The shaft of a servo motor turns at up to 4000 rpm with 1.91 Nm peak, under 245 N across it 19.6 mm ahead of the mounting face and 74 N along it. Ahead of that face it offers a machine 14 h6, ending at 30 mm, with a 5 x 5 x 20 key and an M5 thread in the end; no pulley may touch the pilot, which stands 3 mm proud. A 15 mm seal lies across the face, from 2.8 mm ahead of it to 1.2 mm behind. Behind the face come a bearing of 15 mm bore from 4 to 15 mm, a rotor pack with end rings, bored 17 mm, from 16 to 41 mm, a bearing of 12 mm bore from 49 to 57 mm, and an aluminium magnet hub bored 8 mm from 57 to 63 mm; everything from the front bearing's bore forward is fitted over the front end, the rest from behind, 20,000 times a year.

Bending peaks at the front bearing: 245 × 29.1 = 7,130 Nmm, a nominal 22 MPa on 15 mm. C45 bar is ample. It is turned, hardened under the seal and ground on its seats.

The seal's track is 14.9 mm, so the front bearing slides over it without marking it. The step from 14 mm begins 4.6 mm ahead of the face and stops a pulley 1.6 mm short of the pilot.

A 19.5 mm collar, from 15 to 16 mm, is the stop for the front bearing on one side and the rotor on the other. The rotor's seat is knurled to 17.06 mm, to grip the sheets. Behind it a 15.5 mm neck gives the rear bearing its shoulder, and an 8.03 mm stub takes the hub.

Grinding reliefs let both bearings seat squarely. The shaft is ground between 60° centres, and each end has a cone to seat one. In a 90° cone that ends in a point, a centre would touch only with its tip, so the rear end has a 60° cone, 3.6 mm wide, on a 1.6 mm pilot hole, 4 mm deep in all. At the front a mere 0.2 mm bevel on the M5 hole would be no seat either; there a 60° cone narrows from 7.5 to 5.3 mm, which leaves 8 mm of thread. The keyway is 3 mm deep and open at the tip. Its floor lies 4 mm from the axis, so the front cone passes 0.25 mm under it and can't be much wider.

The part in OpenSCAD (millimetres):

```openscad
// Shaft.

$fn = 96;
eps = 0.01;

M5_CORE = 4.2;
LEAD_IN = 0.5;
FLANGE_T = 8;
PILOT_CHAMFER = 0.3;
FRONT_BEARING = [15, 35, 11, 21.4];
REAR_BEARING = [12, 28, 8, 17.1];
FRONT_BEARING_Y = 4;
SEAT_GRIP = 0.01;
HOUSING_Y = FLANGE_T;
HOUSING_L = 45;
SHIELD_Y = HOUSING_Y + HOUSING_L;
SHIELD_T = 4;
COVER_Y = SHIELD_Y + SHIELD_T;
REAR_BEARING_Y = COVER_Y - REAR_BEARING[2];
SHEETS = 44;
SHEET_T = 0.5;
STACK_Y = 17.5;
STACK_L = SHEETS * SHEET_T;
STACK_END = STACK_Y + STACK_L;
CORE_BORE = 17;
KNURL_GRIP = 0.06;
BALANCE_T = 1.5;
SHAFT_D = 14;
SHAFT_OUT = 30;
SHAFT_CHAMFER = 0.6;
SEAL_STEP_Y = -4.6;  // the step stops a hub clear of pilot and seal
SEAL_LEAD_IN = 1;
TRACK_D = 14.9;  // 15 h11 for the seal; the bearing passes over it untouched
TRACK_END = 2.6;
SEAT_LEAD_IN = 0.6;
COLLAR_D = 19.5;
NECK_D = 15.5;
STUB_D = 8;
STUB_END = 61.5;
RELIEF_W = 1;  // grinding reliefs
RELIEF_DEEP = 0.2;
CENTRE_ANGLE = 60;  // of the centres between which the shaft is ground
END_THREAD = 10;  // depths of thread and hole
END_HOLE = 13;
END_CENTRE = 7.5;  // the thread's centre cone, at its mouth and its floor; at 8 it would break into the keyway
END_CENTRE_FLOOR = 5.3;
STUB_CENTRE = 3.6;  // rear centre hole: cone, pilot hole, depth in all
STUB_PILOT = 1.6;
STUB_CENTRE_DEEP = 4;
KEY_W = 5;
KEY_L = 20;
KEY_BACK = 0.4;
KEYWAY_DEEP = 3;
KEY_GRIP = 0.03;
HUB_GRIP = 0.03;

// Depth of a cone that seats a grinding centre.
function cone_depth(wide, narrow) = (wide - narrow) / 2 / tan(CENTRE_ANGLE / 2);

// A blind tapped hole that goes down from z = 0, as a solid to take away; its mouth is a centre's cone, wide to narrow.
module tapped_hole(d, thread, core, depth, wide, narrow, point = 140) {
    floor_z = -cone_depth(wide, narrow);
    rotate_extrude()
        polygon([
            [0, eps], [wide / 2, eps], [wide / 2, 0],
            [narrow / 2, floor_z], [d / 2, floor_z - (narrow - d) / 2],
            [d / 2, -thread], [core / 2, -thread],
            [core / 2, -depth], [0, -depth - core / 2 / tan(point / 2)]
        ]);
}

COLLAR_Y = FRONT_BEARING_Y + FRONT_BEARING[2];
KNURL_Y = STACK_Y - BALANCE_T;
KNURL_END = STACK_END + BALANCE_T;
REAR_SEAT_END = COVER_Y - PILOT_CHAMFER;
KEY_Y = KEY_BACK + KEY_L / 2 - SHAFT_OUT;

r = SHAFT_D / 2;
front = (FRONT_BEARING[0] + SEAT_GRIP) / 2;
rear = (REAR_BEARING[0] + SEAT_GRIP) / 2;
knurl = (CORE_BORE + KNURL_GRIP) / 2;
c = PILOT_CHAMFER;
pilot_end = STUB_END - STUB_CENTRE_DEEP;  // the tip of the pilot hole, which a 120 degree point leaves

module turned_shaft() {
    rotate_extrude()
        polygon([
            [0, -SHAFT_OUT], [r - SHAFT_CHAMFER, -SHAFT_OUT], [r, SHAFT_CHAMFER - SHAFT_OUT],
            [r, SEAL_STEP_Y], [TRACK_D / 2, SEAL_STEP_Y + SEAL_LEAD_IN],
            [TRACK_D / 2, TRACK_END], [front, TRACK_END + SEAT_LEAD_IN],
            [front, COLLAR_Y - RELIEF_W], [front - RELIEF_DEEP, COLLAR_Y - RELIEF_W], [front - RELIEF_DEEP, COLLAR_Y],
            [COLLAR_D / 2 - c, COLLAR_Y], [COLLAR_D / 2, COLLAR_Y + c], [COLLAR_D / 2, KNURL_Y],
            [knurl, KNURL_Y], [knurl, KNURL_END + LEAD_IN],
            [NECK_D / 2, KNURL_END + 4 * LEAD_IN], [NECK_D / 2, REAR_BEARING_Y],
            [rear - RELIEF_DEEP, REAR_BEARING_Y], [rear - RELIEF_DEEP, REAR_BEARING_Y + RELIEF_W], [rear, REAR_BEARING_Y + RELIEF_W],
            [rear, REAR_SEAT_END - LEAD_IN], [rear - LEAD_IN, REAR_SEAT_END], [(STUB_D + HUB_GRIP) / 2, REAR_SEAT_END],
            [(STUB_D + HUB_GRIP) / 2, STUB_END - c], [STUB_D / 2 - c, STUB_END], [STUB_CENTRE / 2, STUB_END],
            [STUB_PILOT / 2, STUB_END - cone_depth(STUB_CENTRE, STUB_PILOT)],
            [STUB_PILOT / 2, pilot_end + STUB_PILOT / 2 / tan(60)], [0, pilot_end]
        ]);
}

// keyway, open at the tip
module keyway() {
    w = KEY_W - KEY_GRIP;
    translate([0, r + eps, KEY_Y - KEY_L / 2])
        rotate([90, 0, 0])
            linear_extrude(KEYWAY_DEEP + eps)
                hull()
                    for (side = [-1, 1])
                        translate([0, side * (KEY_L - w / 2)])
                            circle(d = w);
}

difference() {
    turned_shaft();
    translate([0, 0, -SHAFT_OUT])
        rotate([180, 0, 0])
            tapped_hole(5, END_THREAD, M5_CORE, END_HOLE, END_CENTRE, END_CENTRE_FLOOR);
    keyway();
}
```
